The robot's shoulder cover comes in quarters; this is the front left one. Datum: neck axis, at the floor. 20 a year, painted.

- Rear quarter: seam 26 mm behind the axis, with a 4 mm peg, 165 mm out and 911 mm high, standing out 6 mm.
- Collar: a disc of 105 mm radius resting in the cover, centred 9 mm ahead, 880 mm high, leaning 17° forward. A 62 mm wide pod sits at its front, in the middle.
- Chest shell below: top edge 852 mm high at 35 mm out, 857 at 82, 869 at 112, 850 at 158.
- Fixing point: flat with an M3 thread, 860 mm high, 145 mm out, 2 mm behind.
- Arm opening, from 154 mm outward: an arch of 100 mm radius, centred 12 mm behind, 797 mm high.
- The nodding head comes down to 942 mm.

A visitor may lean on it with 100 N. It must come off with the head in place.

This is a free-form skin with supports inside, so I print it in PA12, then fill, sand and paint it. The wall is 2.5 mm, and 4 mm blends soften the roof's edges.

Round the neck the roof sinks in a cone to a ledge 6 mm wide, on which the collar rests and is bonded. At the front, skin and ledge run out about 47 mm from the middle, 16 mm short of the pod's side; between them lies only the collar's rim. Towards the chest shell I leave an even 0.6 mm gap, which hides small errors better than a butt joint.

An 11 mm pillar reaches down to the fixing point. A 7 mm well lets the M3 screw in from above and leaves a 4 mm floor under its head. The pillar's ring of 56 mm² carries a leaning 100 N at about 2 MPa.

One screw would let the seam spring apart in height, so a boss beside it has a 4.4 mm hole for the rear quarter's peg. The peg slides in fore and aft, so front and rear separate round the neck without lifting the head.

CAD program (FreeCAD, mm):

```python
"""Yoke front left."""

import math

import FreeCAD as App
import Part
from FreeCAD import Vector


def polar(radius, degrees):
    return radius * math.cos(math.radians(degrees)), radius * math.sin(math.radians(degrees))


MID_Y = 26  # plane of the shoulders and of the seam in body and yoke
SHOULDER_Z = 835
THIN = 2.5
SEAM = 0.6
BOND = 0.1
DRAFT = 2
TORSO = [  # z, half width, front, back, fullness in front, fullness behind
    (80, 218, -211, 219, 2, 2), (175, 216, -211, 218, 2, 2), (295, 206, -203, 209, 2.07, 2.05), (400, 187, -187, 193, 2.27, 2.3),
    (475, 169, -169, 172, 2.55, 2.55), (535, 159, -152, 155, 2.95, 2.7), (590, 155, -138, 145, 3.7, 2.9), (640, 158, -128, 141, 4.9, 3.3),
    (700, 167, -120, 141, 7.2, 3.9), (770, 176, -116, 144, 10.5, 4.6), (830, 180, -114, 146, 12.5, 4.8), (855, 181, -114, 146, 11, 4.6),
    (878, 193, -114, 146, 4.4, 3.4), (902, 214, -114, 145, 2.6, 2.5), (970, 222, -112, 145, 2.3, 2.3)]
APRON = [  # z, depth of the middle line, rise 100 to the side: the hollow front face of the body
    (190, -228, 32), (234, -208, 32), (280, -185, 32), (380, -148, 30), (450, -131, 29), (520, -119, 24), (560, -115, 15),
    (610, -111, 4), (655, -108, 2), (840, -101, 2), (970, -99, 2)]
NECKLINE_Z = 850
NECKLINE = [(35, NECKLINE_Z + 2), (82, NECKLINE_Z + 7), (112, NECKLINE_Z + 19), (158, NECKLINE_Z)]  # x, z of the front shell's top edge
ARMHOLE_Y, ARMHOLE_HALF, ARMHOLE_TOP = 12, 100, 897
ARMHOLE_WIDEST = ARMHOLE_TOP - ARMHOLE_HALF
ROOF = [(-126, 822), (-107, 861), (-73, 888), (-10, 916), (40, 930), (90, 939), (124, 932), (145, 899), (154, 822)]  # y, z in the middle
ROOF_DROP, ROOF_FRONT_DROP, YOKE_HALF, YOKE_BLEND = 21, 24, 215, 4
COLLAR_TILT, COLLAR_R, COLLAR_FLARE = 17, 105, 42
COLLAR = App.Placement(Vector(0, -9, 880), App.Rotation(Vector(1, 0, 0), COLLAR_TILT) * App.Rotation(Vector(0, 0, 1), 90))
POD_W = 62
YOKE_SCREWS = [(145, 2), (92, 114)]  # x, y
YOKE_PEG = (165, 911)
YOKE_PEG_D = 4
CLEAR = {3: 3.4, 4: 4.5, 5: 5.5, 6: 6.6}
DECK_T = 4
TOP_Z = 806
BLOCK_X = (109, 152)
BLOCK_H = 2 * (SHOULDER_Z - TOP_Z - DECK_T)
YOKE_FOOT_Z = SHOULDER_Z + BLOCK_H / 2
FAR = 600


def values_at(rows, z):
    """A table's values at z, on smooth curves through its rows that never overshoot them."""
    k = min(max(sum(row[0] <= z for row in rows) - 1, 0), len(rows) - 2)

    def slope(i, c):
        rates = [(rows[j + 1][c] - rows[j][c]) / (rows[j + 1][0] - rows[j][0]) for j in (i - 1, i) if 0 <= j < len(rows) - 1]
        return 2 * rates[0] * rates[-1] / (rates[0] + rates[-1]) if rates[0] * rates[-1] > 0 else 0

    h = rows[k + 1][0] - rows[k][0]
    t = (z - rows[k][0]) / h
    return [(1 + 2 * t) * (1 - t) ** 2 * rows[k][c] + t * (1 - t) ** 2 * h * slope(k, c) + t * t * (3 - 2 * t) * rows[k + 1][c] + t * t * (t - 1) * h * slope(k + 1, c)
            for c in range(1, len(rows[0]))]


def steps(first, last, count):
    return [first + (last - first) * k / (count - 1) for k in range(count)]


def under(surface, u, z, depth):
    """The point at the same height that lies depth under a surface."""
    normal = (surface(u + 1e-3, z) - surface(u - 1e-3, z)).cross(surface(u, z + 0.5) - surface(u, z - 0.5))
    normal.normalize()
    level = Vector(normal.x, normal.y, 0)
    return surface(u, z) - level * (depth / level.Length ** 2)


def curve(points):
    spline = Part.BSplineCurve()
    spline.interpolate(Points=points, Parameters=[float(k) for k in range(len(points))])
    return spline.toShape()


def closed(points, *corners):
    """A spline through points, closed by straight lines over the corners."""
    way = [points[-1], *corners, points[0]]
    return Part.Wire([curve(points), *(Part.makeLine(a, b) for a, b in zip(way, way[1:]))])


def loft(sections):
    return Part.makeLoft(sections, True, False, False, 8)


def block(x=(-FAR, FAR), y=(-FAR, FAR), z=(-FAR, 3 * FAR)):
    """A box between limits."""
    return Part.makeBox(x[1] - x[0], y[1] - y[0], z[1] - z[0], Vector(x[0], y[0], z[0]))


def rod(d, start, end):
    """A cylinder between two points."""
    way = Vector(*end) - Vector(*start)
    return Part.makeCylinder(d / 2, way.Length, Vector(*start), way)


def common(first, *others, less=()):
    """What some shapes share, less some others."""
    for other in others:
        first = first.common(other)
    for other in less:
        first = first.cut(other)
    return first


def torso_point(u, z, side):
    """u runs from 0 to 1 round the front (side -1) or the back (side 1)."""
    half, front, back, full_front, full_back = values_at(TORSO, z)
    deep, n = (MID_Y - front, full_front) if side < 0 else (back - MID_Y, full_back)
    c, s = polar(1, 180 * u)
    r = (abs(c) ** n + abs(s) ** n) ** (-1 / n)
    return Vector(side * (half - math.tan(math.radians(DRAFT)) * deep * r * s) * r * c, MID_Y + side * deep * r * s, z)


def apron_point(x, z):
    y, rise = values_at(APRON, z)
    return Vector(x, y - rise * (x / 100) ** 2, z)


def apron(depth=0):
    """The air in front of the hollow front face."""
    rows = [[under(apron_point, x, z, depth) for x in steps(-200, 200, 7)] for z in steps(200, 965, 28)]
    return loft([closed(row, Vector(row[-1].x, -400, row[0].z), Vector(row[0].x, -400, row[0].z)) for row in rows])


def neckline_outline(lift=0):
    """All that lies over the front shell's top edge."""
    right = [(x, z + lift) for x, z in [*NECKLINE, (300, NECKLINE_Z), (300, 1050)]]
    points = [Vector(x, -FAR, z) for x, z in right + [(-x, z) for x, z in right[::-1]]]
    prism = Part.Face(Part.makePolygon([*points, points[0]])).extrude(Vector(0, 2 * FAR, 0))
    return prism.makeFillet(18, [e for e in prism.Edges if e.BoundBox.YLength > FAR])


def upper_torso(depth=0):
    """The upper end of the body, depth under its skin."""
    sections = []
    for z in steps(836, 962, 15):
        front, back = ([under(lambda u, z: torso_point(u, z, side), u, z, depth) for u in steps(0, 1, 29)] for side in (-1, 1))
        left, right = Vector(front[0].x, MID_Y, z), Vector(-front[0].x, MID_Y, z)
        sections.append(Part.Wire([curve([left, *front[1:-1], right]), curve([right, *back[1:-1], left])]))
    return loft(sections)


def roof(depth=0):
    """The arch over the shoulders; it droops toward both tips."""
    line = curve([Vector(0, y, z) for y, z in ROOF])
    profile = []
    for t in steps(0, 1, 21):
        u = line.Curve.parameterAtDistance(line.Length * t, line.FirstParameter)
        profile.append(line.valueAt(u) - Vector(1, 0, 0).cross(line.tangentAt(u)) * depth)
    sections = []
    for x in steps(-230, 230, 15):
        out = abs(x) / YOKE_HALF
        row = [Vector(x, p.y, p.z - out ** 4 * (ROOF_DROP * ((p.z - ROOF[0][1]) / 100) ** 2 + ROOF_FRONT_DROP * math.exp(-((p.y + 90) / 45) ** 2))) for p in profile]
        sections.append(closed(row, Vector(x, row[-1].y, 790 - depth), Vector(x, row[0].y, 790 - depth)))
    return loft(sections)


def funnel(grow, low):
    """The cone that sinks the collar into the yoke."""
    flare = math.tan(math.radians(COLLAR_FLARE))
    seat = Part.makeCylinder(COLLAR_R + grow, -grow / 2 - low, Vector(0, 0, low))
    cone = Part.makeCone(COLLAR_R + grow, COLLAR_R + grow + 70 * flare, 70, Vector(0, 0, -grow / 2))
    return seat.fuse(cone).transformed(COLLAR.toMatrix())


def seam_peg(d, front, back):
    x, z = YOKE_PEG
    return rod(d, (x, MID_Y + front, z), (x, MID_Y + back, z))


def yoke_half():
    """The left half of the yoke, with a ledge for the collar, two screw pillars and a boss across the seam. Its roof is blended into flank and funnel."""
    outside = common(upper_torso(), roof(), block(x=(BOND / 2, FAR)), less=[apron(), funnel(0, -THIN)]).Solids[0]
    top = max((f for f in outside.Faces if isinstance(f.Surface, Part.BSplineSurface)), key=lambda f: f.CenterOfMass.z)
    # all edges of the roof but those at the middle plane and at the front face
    outside = outside.makeFillet(YOKE_BLEND, [e for e in top.Edges if e.BoundBox.XMax > 1 and e.BoundBox.YMax > -90])
    pillars = [rod(11, (x, y, YOKE_FOOT_Z), (x, y, 960)) for x, y in YOKE_SCREWS] + [seam_peg(11, -10, 10), rod(10, (YOKE_PEG[0], MID_Y, YOKE_PEG[1]), (YOKE_PEG[0], MID_Y, 960))]
    room = common(upper_torso(THIN), roof(THIN), block(x=(-10, FAR)), less=[apron(THIN), funnel(THIN, -2 * THIN), *pillars])
    yoke = outside.cut(room)
    yoke = yoke.cut(common(block((-20, 280), (-200, 200), (800, 1000)), less=[neckline_outline(SEAM), block(x=(-30, 155), y=(-90, 100)), block(x=(-30, 110), y=(0, 128))]))
    yoke = yoke.cut(rod(2 * COLLAR_R - 12, (0, 0, -12), (0, 0, 5)).transformed(COLLAR.toMatrix()))
    # the round top of the armhole
    yoke = yoke.cut(rod(2 * ARMHOLE_HALF, (FAR, ARMHOLE_Y, ARMHOLE_WIDEST), (BLOCK_X[1] + 2, ARMHOLE_Y, ARMHOLE_WIDEST)))
    yoke = yoke.cut(block((-1, POD_W / 2 + 0.3), (-FAR, 0)))
    for x, y in YOKE_SCREWS:
        yoke = yoke.cut(rod(CLEAR[3], (x, y, YOKE_FOOT_Z), (x, y, 960)))
        yoke = yoke.cut(rod(7, (x, y, YOKE_FOOT_Z + 4), (x, y, 960)))
    return yoke


def make_yoke_front_left():  # the yoke is printed in quarters to fit the printer
    return common(yoke_half(), block(y=(-FAR, MID_Y - SEAM / 2)), less=[seam_peg(YOKE_PEG_D + 0.4, -8, 1)]).removeSplitter()


result = make_yoke_front_left()
Part.show(result)
```
